A camera tower on a portable router looks down on the work through the base's window, and needs a flat frame there to carry its reference marks. Measured from the window's front left corner, the window is 246 mm wide and 229 mm deep with 10 mm corner radii. The tower's toe reaches in over the front edge from 88 to 162 mm across and 14 mm deep, with its underside 3 mm above the work. The frame lies on the work, is carried by that toe when the tower is lifted out, and must leave at least 145 by 165 mm of work uncovered. It should hide as little of the work as possible. 300 a year, indoors.

The toe's height fixes the thickness at 3 mm, and the wish to see the work under the frame points to clear acrylic. A laser cuts inside and outside from flat sheet.

The outline is 220 by 208.5 mm. It clears the window by 22 mm on the left, 4 on the right, 2.5 in front and 18 behind, so it drops in without catching. The opening is 163 by 184.5 mm, which leaves bars of 25 and 32 mm at the sides, 10 in front and 14 behind for the marks.

The front bar lies under the toe and is glued to it over 74 by 10 mm. The frame weighs about 56 g, so that joint carries it easily.

The model, in OpenSCAD:

```openscad
// Marker frame.
//
// X runs to the right, Y back and Z up from the work; the window's front left corner is at X -128, Y 39.

$fn = 96;

eps = 0.01;
marker_t = 3;
marker_y = [41.5, 250];


module oblong(u, v, radius = 0) {
    translate([u[0], v[0]])
        offset(r = radius)
            offset(delta = -radius)
                square([u[1] - u[0], v[1] - v[0]]);
}


module along_z(z, thickness) {
    translate([0, 0, z])
        linear_extrude(height = thickness)
            children();
}


difference() {
    along_z(0, marker_t)
        oblong([-106, 114], marker_y, 6);
    along_z(-eps, marker_t + 2 * eps)
        oblong([-81, 82], [marker_y[0] + 10, marker_y[1] - 14], 2);
}
```
